In a 10 kN press, this plate joins the punch to its two guide rods. On the press axis a load cell, 46 mm square with four M5 threads on a 40 circle at 45°, sits on top, and a punch holder with a 50 mm flange and a 20 mm spigot, 3 high, hangs below on screws that run through into the cell. The rods are 25 mm thick, stand on top 67 either side of the axis and have M10 threads in their ends. A neighbouring head passes 63 mm from the axis on one side, square to the line of the rods. Twenty plates a year are needed, for a dry hall.

The press force goes straight through the middle, from load cell to punch holder. The holder's flange bears on about 1,440 mm², so 10 kN gives some 7 MPa. What matters is that the plate keeps the punch square to its rods. Mild steel is three times as stiff as aluminium at the same thickness.

At 70 x 176 x 20 the plate leaves 28 mm to the neighbouring head. Each rod stands in a 25 mm seat, 3 deep, which locates it. An M10 screw from below pulls it down, its head sunk 10.5, and 6.5 of steel remains between head and rod.

The holder's spigot enters a 20 mm seat 3.5 deep, so the flange bears and the spigot does not. Four 5.5 holes pass the holder's screws. Seats lie on both faces, so the plate is milled from both sides and then nickel-plated.

The model, in build123d:

```python
"""Ram plate."""

import math
from functools import cache
from itertools import count
from build123d import *

LEAD_IN = 0.5  # chamfer on seats, spigots and shaft ends
CLEAR = {3: 3.4, 4: 4.5, 5: 5.5, 6: 6.6, 8: 9, 10: 11, 16: 17.5}  # ISO 273 clearance holes
SINK = {4: (8, 4.5), 5: (10, 5.5), 6: (11, 6.5), 8: (15, 8.5), 10: (18, 10.5)}  # DIN 974 counterbores: diameter, depth
CENTRE = [(0, 0)]


def grid(dx, dy, x=0, y=0):
    """The corners of a rectangle about (x, y); two points if a side is 0."""
    return sorted({(x + i * dx / 2, y + j * dy / 2) for i in (-1, 1) for j in (-1, 1)})


def ring(d, count, start=0, x=0):
    """A bolt circle about (x, 0)."""
    angles = [math.radians(start + 360 * k / count) for k in range(count)]
    return [(x + d / 2 * math.cos(a), d / 2 * math.sin(a)) for a in angles]


RAM_PLATE = (70, 176)
RAM_PLATE_T = 20
RAM_RODS = grid(0, 134)
RAM_ROD = (25, 365)
LOAD_CELL_SCREWS = ring(40, 4, 45)
ROD_SEAT = 3


def point(axis, level, u, v):
    return {"x": (level, u, v), "y": (u, level, v), "z": (u, v, level)}[axis]


def across(axis, level=0):
    """The sketch plane across an axis, at a level on it."""
    return {"x": Plane.YZ.offset(level), "y": Plane.XZ.offset(-level), "z": Plane.XY.offset(level)}[axis]


def slab(w, h, start, end, at=CENTRE, axis="z", radius=0, bevel=0, mode=Mode.ADD):
    """Rectangles with round or bevelled corners, extruded between two levels."""
    with BuildSketch(across(axis, (start + end) / 2)) as outline:
        with Locations(*at):
            Rectangle(w, h)
        if radius:
            fillet(outline.vertices(), radius)
        if bevel:
            chamfer(outline.vertices(), bevel)
    extrude(outline.sketch, amount=abs(end - start) / 2, both=True, mode=mode)


def boss(d, start, end, at=CENTRE, axis="z", mode=Mode.ADD):
    with Locations(*[across(axis, (start + end) / 2).location * Pos(u, v) for u, v in at]):
        Cylinder(d / 2, abs(end - start), mode=mode)


def holes(d, start, end, at=CENTRE, axis="z"):
    boss(d, start, end, at, axis, Mode.SUBTRACT)


def countersinks(d, under, mouth, toward, at=CENTRE, axis="z"):
    """90 degree cones from d at the mouth to the diameter under it."""
    way = Vector(point(axis, math.copysign(1, toward - mouth), 0, 0))
    with Locations(*[Plane(point(axis, mouth, u, v), z_dir=way) for u, v in at]):
        Cone(d / 2, under / 2, (d - under) / 2, align=(Align.CENTER, Align.CENTER, Align.MIN), mode=Mode.SUBTRACT)


def seats(d, mouth, floor, at=CENTRE, axis="z"):
    """H7 bores with a lead-in."""
    holes(d, mouth, floor, at, axis)
    countersinks(d + 2 * LEAD_IN, d, mouth, floor, at, axis)


def counterbores(size, mouth, far, at=CENTRE, axis="z"):
    """Clearance holes for cap screws whose heads lie under the face."""
    d, depth = SINK[size]
    holes(CLEAR[size], mouth, far, at, axis)
    holes(d, mouth, mouth + math.copysign(depth, far - mouth), at, axis)


@cache
def make_ram_plate():
    with BuildPart() as plate:
        slab(*RAM_PLATE, 0, RAM_PLATE_T, bevel=3)
        seats(RAM_ROD[0], RAM_PLATE_T, RAM_PLATE_T - ROD_SEAT, RAM_RODS)
        counterbores(10, 0, RAM_PLATE_T, RAM_RODS)
        seats(20, 0, 3.5)
        holes(CLEAR[5], 0, RAM_PLATE_T, LOAD_CELL_SCREWS)
    return plate.part


result = make_ram_plate()
```
